A furred toy mouse for cats needs a black nose with whiskers at the tip of its snout.

Datum: the outer face of the snout wall, on the nose's axis, outward positive.

- The snout wall is 1.7 mm thick, but its lowest 1.1 mm is rebated from inside to 0.8 mm. It has a notch 2.7 mm wide, round at its top and open downward; its crown lies 1.33 mm above the axis. Over the lowest 0.5 mm a lead-in widens it to 3.3 mm.
- A lower housing closes the notch 1.3 mm below the axis after the nose is in.
- The nose enters from below and must stay in place while the shell is handled upside down, and while it is lowered upright onto the housing.
- It must not turn, or the whiskers would stand crooked.
- Three whiskers a side sweep back along the snout, flexible and without stiff points.
- A cat may pull the nose outward with 50 N.
- Indoor use, with biting and saliva.
- 300,000 a year.

Whiskers must bend and the nose must hold, so both are one moulding in hard TPU, about Shore 55 D. That saves fitting six loose hairs.

The neck is 2.6 mm wide and leaves 0.1 mm in the notch for glue, which must set before the shell is turned upright. It is round above and square below, so it cannot turn. At 1.9 mm long it spans the 1.7 mm wall. Behind it a 4.6 mm flange, 2.2 mm thick, overlaps the notch by about 0.95 mm a side, above the rebate. A 50 N pull on the neck's 6.1 mm² gives 8 MPa, which this grade carries; the glued joint still needs a pull test.

The visible dome is 6.6 mm across and covers the notch. The whiskers are 0.8 mm thick, fan by 13 degrees and end 13.6 mm from the axis. All six lie on one bell-shaped surface, where the mould can part; two slides form neck and flange. A single whisker will not survive 50 N.

CAD program (OpenSCAD, mm):

```openscad
// Nose. The nose along z from the snout's tip, with three whiskers a side that sweep back.

$fn = 96;

WALL = 1.7;
// neck and flange
NOSE_D = 6.6;
NOSE_NECK = 2.6;
NOSE_FLANGE = 4.6;
WHISKER_D = 0.8;
WHISKER_FAN = [13, 0, -13];
WHISKER = [[1.3, 2], [-2.8, 9.6], [-11.5, 13.6]];  // [z, r] along the arc
NECK_LONG = WALL + 0.2;
FLANGE_THICK = 2.2;
eps = 0.01;

// The centre of the circle through three points.
function arc_centre(a, b, c) =
    let (u = b - a, v = c - a, uu = u * u, vv = v * v)
    a + [v.y * uu - u.y * vv, u.x * vv - v.x * uu] / (2 * cross(u, v));

// The section of a neck: round above and square below, so that it can't turn in its notch.
module neck(d) {
    r = d / 2 - 0.1;
    hull() {
        translate([-d / 2, -d / 2]) square([d, d / 2]);
        for (x = [-1, 1])
            translate([x * (d / 2 - r), d / 2 - r]) circle(r);
    }
}

module body() {
    back = -NECK_LONG - FLANGE_THICK;
    rotate_extrude()
        polygon(concat(
            [
                [0, back],
                [NOSE_FLANGE / 2 - 0.3, back],
                [NOSE_FLANGE / 2, -NECK_LONG],
                [0.5, -NECK_LONG],
                [0.5, 0],
                [NOSE_D / 2, 0]
            ],
            [for (i = [0 : 24]) let (a = i * 90 / 24)
                [NOSE_D / 2 * cos(a), 0.7 + NOSE_D / 2 * sin(a)]]
        ));
}

module whisker() {
    path = [for (p = WHISKER) [p[1], p[0]]];
    centre = arc_centre(path[0], path[1], path[2]);
    root = path[0] - centre;
    tip = path[2] - centre;
    root_angle = atan2(root.y, root.x);
    tip_angle = atan2(tip.y, tip.x);
    translate([centre.x, 0, centre.y])
        rotate([90, 0, 0])
            rotate([0, 0, tip_angle])
                rotate_extrude(angle = root_angle - tip_angle, $fn = 240)
                    translate([norm(root), 0]) circle(d = WHISKER_D, $fn = 48);
}

union() {
    body();
    translate([0, 0, -NECK_LONG - eps])
        linear_extrude(NECK_LONG + 2 * eps) neck(NOSE_NECK);
    for (fan = WHISKER_FAN, turn = [fan, 180 - fan])
        rotate([0, 0, turn]) whisker();
}
```
